Wanted: the sliding member of a telescoping rack leg, 400,000 a year. It carries one end of a clothes rail, and a rubber-lined lock grips it at any height.

Heights above the floor:
- The rail's axis travels from 833 to 1,533 mm.
- The member's top sits in a socket for 19.0 mm, with its floor 11 mm below the rail's axis.
- It slides through a 19.4 mm guide whose underside is at 740 mm; the lock's grip ends at 777 mm.
- Below the guide it runs in a tube of 21.0 mm bore, closed at 3 mm.
- A plastic sleeve, 18.8 mm bore, 20.4 mm outside when fitted, 27.4 mm long, sits at its lower end. The sleeve's top meets the guide's underside at full height and must not be pushed off.

Load: 200 N downward. Damp coats touch it, and it must keep sliding smoothly. Parcel limit: 900 mm.

The length comes from both ends of travel. At full height the sleeve, 27.4 mm long, must hang just below 740 mm with its retainer under it. That puts the lower end at 712 mm and makes the tube 810 mm long. At the lowest setting the end is then at 12 mm, still clear of the closed bottom.

I use mild steel tube of 19 x 0.6 mm. Taken as clamped at the lock and free for the 756 mm above it, it buckles near 1,300 N, well over the 200 N it carries.

The lower rim is rolled out to 20 mm once the sleeve is on. This holds the sleeve when the rail is pulled against its stop, without a further part, and still passes the 21 mm bore. The tube is polished and nickel-chromed, which resists damp and is thin enough, at 15 microns, to leave the sliding fit alone.

The model, in CadQuery:

```python
"""Upper upright. Its lower rim is rolled out under the guide sleeve. Z runs up from the tube's lower end, not from the floor"""

import cadquery as cq

UPPER_D = 19
BRIGHT_WALL = 0.6
UPPER_L = 810
RIM_D = 20


def tube(d, wall, length):
    return cq.Workplane("XY").circle(d / 2).circle(d / 2 - wall).extrude(length)


rim = (
    cq.Workplane("XY")
    .circle(RIM_D / 2)
    .circle(UPPER_D / 2 - BRIGHT_WALL)
    .extrude(BRIGHT_WALL)
)

result = tube(UPPER_D, BRIGHT_WALL, UPPER_L).union(rim)
```
